Four of these idler gears share the load in the output stage of a robot joint, so 6,000 are needed a year. Each meshes with an 18-tooth sun and a fixed 54-tooth ring, both module 1 with a 20° pressure angle and 8 mm of tooth width, on an 18 mm centre distance. It runs on a 6 × 9 × 8 mm needle cage on a 6 mm m6 pin, between two 12 mm thrust washers that stand 8.1 mm apart, in a 21 mm pocket. At peak each mesh pushes with 556 N and the cage takes 1,110 N; it turns at up to 780 rpm in grease. The sun mesh should have 0.03 mm of backlash, shared equally, and the gear is slid endwise into mesh.

The centre distance fixes 18 teeth: 1 × (18 + 18) / 2 = 18 mm. That is just above the 17 below which a standard 20° tooth is undercut.

An idler's teeth bend both ways on every turn, and its bore is the needles' outer race. Both need a hard surface on a tough core, so the gear is turned and hobbed from 16MnCr5, case-hardened and ground. Root stress at peak is about 556 / (8 × 1 × 0.31) = 224 MPa.

The face is 8 mm, which leaves 0.1 mm of end play between the washers. The bore is 9.02 mm, because the m6 pin is 0.004 to 0.012 mm over 6 mm: in a 9.01 mm bore, full-size 1.5 mm needles would get anything from 0.006 mm of play to 0.002 mm of interference. At 9.02 mm they have 0.008 to 0.016 mm of play. Between bore and tooth roots 3.2 mm of rim remains, more than the 2.25 mm tooth height. Each tooth is thinned by 0.015 mm, half of the backlash. The tooth ends have 0.6 mm chamfers to find the mesh.

CAD program (CadQuery, mm):

```python
"""Second planet."""

import math
import cadquery as cq

LEAD = 0.3  # lead-in chamfer
TOOTH_LEAD = 0.6  # on the ends of the teeth, which slide into mesh
PLANET_TEETH = 18
PRESSURE_ANGLE = 20
THINNING = 0.015  # of each tooth of suns and planets: 0.03 of backlash in their mesh; the maker hones the hardened flanks
MODULE_2 = 1
FACE_2 = 8
NEEDLE_2 = 9
RACE_PLAY = 0.02  # a planet's bore is so much over its needle cage; the m6 pin takes up 0.004 to 0.012 of it


def polar(r, angle):
    return r * math.cos(math.radians(angle)), r * math.sin(math.radians(angle))


def half_tooth(module, teeth, r, thinning):
    """Half the angle that an involute tooth takes up at radius r."""
    involute = lambda a: math.tan(a) - a
    alpha, pitch = math.radians(PRESSURE_ANGLE), module * teeth / 2
    at_r = math.acos(min(pitch * math.cos(alpha) / r, 1))
    return math.degrees((math.pi * module / 2 - thinning) / (2 * pitch) + involute(alpha) - involute(at_r))


def toothed(module, teeth, root, tip, thinning):
    """Involute teeth between two diameters, the first one centred on the x axis."""
    base = module * teeth / 2 * math.cos(math.radians(PRESSURE_ANGLE))
    foot = max(base, root / 2)
    middle = foot + 0.4 * (tip / 2 - foot)
    step = 360 / teeth

    def on(r, side, at):
        return polar(r, at + side * half_tooth(module, teeth, r, thinning))

    outline = cq.Workplane("XY").moveTo(*on(foot, -1, 0))
    for k in range(teeth):
        mid = k * step
        outline = (
            outline.threePointArc(on(middle, -1, mid), on(tip / 2, -1, mid))
            .threePointArc(polar(tip / 2, mid), on(tip / 2, 1, mid))
            .threePointArc(on(middle, 1, mid), on(foot, 1, mid))
            .threePointArc(polar(root / 2, mid + step / 2), on(foot, -1, mid + step))
        )
    return outline.close()


def spur(module, teeth):
    return toothed(module, teeth, module * (teeth - 2.5), module * (teeth + 2), THINNING)


module = MODULE_2
face = FACE_2
bore = NEEDLE_2 + RACE_PLAY

blank = (
    cq.Workplane("XY")
    .circle(module * (PLANET_TEETH + 2) / 2)
    .extrude(face)
    .edges("%CIRCLE")
    .chamfer(TOOTH_LEAD)
    .faces(">Z")
    .workplane()
    .hole(bore)
    .edges(cq.selectors.RadiusNthSelector(0))
    .chamfer(LEAD)
)

result = spur(module, PLANET_TEETH).extrude(face).intersect(blank)
```
